The sealed arm of a sewer crawler is filled with dry gas through a bought valve with an M8 x 1 thread 5.5 mm long, and this piece joins the valve to the arm. Seen from the arm's outer face, the wall is 6 mm thick and has an M10 x 1 hole that starts in a recess 12.5 mm wide and 1.2 mm deep for a 9 x 1.5 O-ring; a circuit board lies behind, so nothing may stand out inside, and a pad on the outer face begins 11 mm from the hole's axis. The joint sees 1 bar of water outside and 0.5 bar of gas inside. Build rate: 400 a year.

An M8 thread inside an M10 one would leave almost no wall. The valve's thread therefore sits wholly outside the arm, in a head 8 mm high, where 6 mm of M8 x 1 takes its 5.5 mm.

The head is 18 mm across. It covers the 12.5 mm recess, squeezes the O-ring against a flat face and stays 2 mm from the pad.

The M10 x 1 stem is 6 mm long and ends flush with the inside of the wall. Its first 2 mm are relieved to 8.6 mm so that the head can seat. A 4 mm gas hole through the stem leaves 2.3 mm of wall there. The thinnest wall is just above: the valve's 7 mm core hole ends 0.4 mm inside the head, 0.9 mm from the corner of the relief. Tightening to 5 Nm pulls on this neck with about 2.5 kN; over its ring of 19.6 mm² that is 128 MPa, and 303 yields at 205 MPa or more. So 5 Nm is the limit.

It is turned from stainless 303 bar, which stands the wet and repeated turning of the valve.

On a plain round head no spanner could tighten the piece, or hold it while the valve is unscrewed, and it might come out of the arm with the valve. The head therefore has two flats, 16 mm across, over its full height; they still reach 1.75 mm past the recess on each side. It goes in with threadlocker before the pad is fitted, as the pad would be in the spanner's way. For the same reason the pad comes off before the valve is unscrewed.

The part in OpenSCAD (millimetres):

```openscad
// Valve boss.

$fn = 96;

FINE = 1;  // pitch of all threads from M8 up
LEAD_IN = 0.4;
VALVE_D = 8;
PLUG_D = 10;
HEAD_D = 18;
eps = 0.01;

// Half section of the plug and its head; the open corners are chamfered.
module shaft() {
    plug_r = PLUG_D / 2;
    head_r = HEAD_D / 2;
    polygon([
        [0, -6],
        [plug_r - LEAD_IN, -6],
        [plug_r, -6 + LEAD_IN],
        [plug_r, 0],
        [head_r - LEAD_IN, 0],
        [head_r, LEAD_IN],
        [head_r, 8 - LEAD_IN],
        [head_r - LEAD_IN, 8],
        [0, 8]
    ]);
}

// Half section of the stepped bore.
module bore() {
    core_r = (VALVE_D - FINE) / 2;
    polygon([
        [0, -6 - eps],
        [2, -6 - eps],
        [2, 0.4],
        [core_r, 0.4],
        [core_r, 2],
        [VALVE_D / 2, 2],
        [VALVE_D / 2, 8 + eps],
        [0, 8 + eps]
    ]);
}

difference() {
    rotate_extrude()
        difference() {
            shaft();
            translate([8.6 / 2, -2]) square([(11 - 8.6) / 2, 2]);  // thread relief
            bore();
        }
    for (x = [-9, 9])
        translate([x, 0, 0]) cube([2, 20, 20], center = true);  // flats for a 16 mm spanner
}
```
